- What it is for: the outer wall of a battery holder that hangs on the side of a turning antenna mount.
- Battery: 100 × 35 × 30 mm, 0.2 kg. It stands upright on the holder's floor and leans on this wall.
- Datum: the wall's lower edge, on its centre line.
- Floor: 3 mm thick, its top at 26.5 mm. One tab, 12.7 mm long, meets the wall at height 25 mm.
- Two side webs, 3 mm thick, stand 24 mm either side of the centre line. Each has tabs 6.4 mm long at heights 9.5 and 35.5 mm.
- Room: 100 mm wide and 134 mm high from the datum, below the antenna when it points straight up.
- The mount has a tight mass limit.
- We need 400 a year, for dry outdoor use.

A 100 mm battery on a floor at 26.5 mm needs a tall back. The wall is 96.5 mm high and so supports the lower 70 mm of it. The width is 76 mm, which leaves 12.4 mm of wood outside each web's slot.

The load is only 2 N, so 3 mm plywood is ample, and laser cutting makes outline and slots in one go. The slots are 0.2 mm larger than their tabs, for glue.

Mass matters more than strength here. A window of 51 × 32 mm, centred at 68 mm, takes out 4.9 of 22 cm³ and leaves a frame 12.5 mm wide at the top and sides. It lies above the webs and the floor, so no joint loses wood.

Four 1.5 mm pilots for 2.2 mm screws sit 3 mm in from the corners.

The part in build123d (millimetres):

```python
"""Carrier plate."""

from build123d import *

T = 3
PLAY = 0.2  # of a tab in its slot
SLOT = T + PLAY
TAB, SHORT_TAB = 12.7, 6.4
PILOT = 1.5  # for screws of 2.2
DECK_GAP = 20.5
UPPER_Z = T + DECK_GAP
CARRIER_L = 76
CARRIER_H = 96.5
CARRIER_WINDOW, CARRIER_WINDOW_Z = (51, 32), 68
CORNER_INSET = 3
WEB_PITCH = 48
WEB_TABS = (9.5, 35.5)
BOTH = (-1, 1)
STANDING = (Align.CENTER, Align.MIN)
CARRIER_PILOTS = [(s * (CARRIER_L / 2 - CORNER_INSET), z) for s in BOTH for z in (CORNER_INSET, CARRIER_H - CORNER_INSET)]

with BuildPart() as plate:
    with BuildSketch():
        Rectangle(CARRIER_L, CARRIER_H, align=STANDING)
        with Locations((0, CARRIER_WINDOW_Z)):
            Rectangle(*CARRIER_WINDOW, mode=Mode.SUBTRACT)
        with Locations(*[(s * WEB_PITCH / 2, z) for s in BOTH for z in WEB_TABS]):
            Rectangle(SLOT, SHORT_TAB + PLAY, mode=Mode.SUBTRACT)
        with Locations((0, UPPER_Z + T / 2)):
            Rectangle(TAB + PLAY, SLOT, mode=Mode.SUBTRACT)
        with Locations(*CARRIER_PILOTS):
            Circle(PILOT / 2, mode=Mode.SUBTRACT)
    extrude(amount=T)

result = plate.part
```
